A robot vacuum's sweeping roller needs a core, 148 mm long, that holds two strip brushes and two soft blades, alternating every 90°. Each has a foot 4.1 mm wide and 2.1 mm thick with a neck 2.1 mm wide, and the foot's underside must lie 7.15 mm from the axis for the tips to reach the floor. A push-in plug at each end, 7.96 mm square and 8 mm long, with its flats facing the strips, centres the roller and drives it; the plugs' flanges are 22 mm across and close the ends. It turns at 1,200 rpm, sees 0.21 N m if a rug jams it, and gets dust, hair and the odd damp crumb. Volume is 60,000 a year, and worn strips should be replaceable.

Everything the core holds runs its full length, so one constant section does the job but for the ends of the bore: a round ABS bar, extruded and cut to 148 mm. Moulding loses here. One degree of draft over that length is 2.6 mm on each flank of a slot only 4.4 mm wide.

Four T slots take the feet, with 0.15 mm of play on each face, so that strips slide in from the end and out again when worn. The slot floors are 7 mm from the axis. The bar is 22 mm across, flush with the flanges, which leaves 1.4 to 1.5 mm over the feet to hold them.

The square bore is 7.92 mm at its ends, 0.04 mm under the plugs, for a light press fit that also carries the torque. Its flats face the slots, which leaves at least 3 mm of wall there; the corners point at the solid parts between them. Extrusion alone won't hold the press fit: at its usual ±0.2 mm or so, the plugs would sit anywhere from 0.24 mm tight to 0.16 mm loose. The bore is therefore extruded at 7.6 mm and, once the bar is cut, broached to 7.92 mm for 10 mm at each end, which also sharpens the corners that the die leaves round. Even a bore that comes out at 7.8 mm leaves the broach 0.06 mm to cut on each flat, and the plugs end 2 mm short of the step.

The part in OpenSCAD (millimetres):

```openscad
// Roller core.

$fn = 96;
eps = 0.01;

roller_long = 148;
core_corner = 5.6;  // of the bore's broached ends
die_bore = 7.6;     // the bore's width as extruded
broached = 10;      // how deep each end is broached
core_slot = [7, 9.4, 2.2, 1.2];  // floor, roof, half, neck

function polar(r, angle) = [r * cos(angle), r * sin(angle)];

function turned(p, angle) = [
    p[0] * cos(angle) - p[1] * sin(angle),
    p[0] * sin(angle) + p[1] * cos(angle)
];

// A round bar with four T slots.
module core_outline() {
    floor_x = core_slot[0];
    roof = core_slot[1];
    half = core_slot[2];
    neck = core_slot[3];
    r = 11;
    lip = asin(neck / r);
    quarter = [
        [roof, -neck], [roof, -half], [floor_x, -half],
        [floor_x, half], [roof, half], [roof, neck],
        for (k = [0:10]) polar(r, lip + (90 - 2 * lip) * k / 10)
    ];
    polygon([for (a = [0:90:270]) for (p = quarter) turned(p, a)]);
}

difference() {
    linear_extrude(roller_long, center = true)
        difference() {
            core_outline();
            square(die_bore, center = true);
        }

    // seats of the plugs
    for (end = [0, 1])
        mirror([0, 0, end])
            translate([0, 0, roller_long / 2 - broached])
                linear_extrude(broached + eps)
                    square(core_corner * sqrt(2), center = true);
}
```
